Wire ropes drive a force-feedback arm. One end of each rope is a crimped loop, and the loop needs an anchor on an aluminium drum.

- Rope: stainless, 0.6 mm, lying on the drum's surface. Highest pull 109 N, along the surface.
- The drum offers a hole of 2.97 mm diameter, 5 mm deep, square to its surface. One type of drum has a flat face there, the other a rim of 117 mm diameter; one anchor must suit both.
- The loop must go on by hand when slack, and must not ride off when the rope is tight.
- A turning capstan comes within 6 mm of the hole's axis, above the surface.
- Every arm has two anchors, and the pair of arms four: 800 a year.

A headed pin does the whole job. It is turned from 303 stainless in one piece, to match the stainless rope, and pressed into the drum.

The shank is 3 mm, so it has 0.03 mm of interference in the hole. It goes 4.5 mm deep and leaves 0.5 mm below the tip; a 0.3 mm chamfer starts it. The same diameter runs on above the surface as a neck of 1.3 mm, room for one 0.6 mm rope and its loop. The 5 mm head, 1.2 mm thick, keeps the loop on.

With the rope at mid-neck, 109 N × 0.65 mm bends the 3 mm section at 27 MPa, and shear is 15 MPa. The head's radius of 2.5 mm leaves 3.5 mm to the capstan.

CAD program (build123d, mm):

```python
"""Rope post."""

from build123d import *

ROPE_POST_IN, ROPE_POST_NECK, ROPE_POST_HEAD = 4.5, 1.3, (5, 1.2)  # takes the loop
LEAD = 0.3
PIN_D = 3


def half_section(points):
    """A turned piece's half section from (diameter, z) corners."""
    with BuildSketch(Plane.XZ) as section:
        Polygon(*[(d / 2, z) for d, z in points], align=None)
    return section.sketch


def rope_post_outline():
    """From the tip of the shank to the head; the drum's face is z = 0."""
    d, high = ROPE_POST_HEAD
    return [(PIN_D - 2 * LEAD, -ROPE_POST_IN), (PIN_D, LEAD - ROPE_POST_IN), (PIN_D, ROPE_POST_NECK), (d, ROPE_POST_NECK), (d, ROPE_POST_NECK + high)]


with BuildPart() as post:
    revolve(half_section([(0, -ROPE_POST_IN), *rope_post_outline(), (0, ROPE_POST_NECK + ROPE_POST_HEAD[1])]), Axis.Z)

result = post.part
```
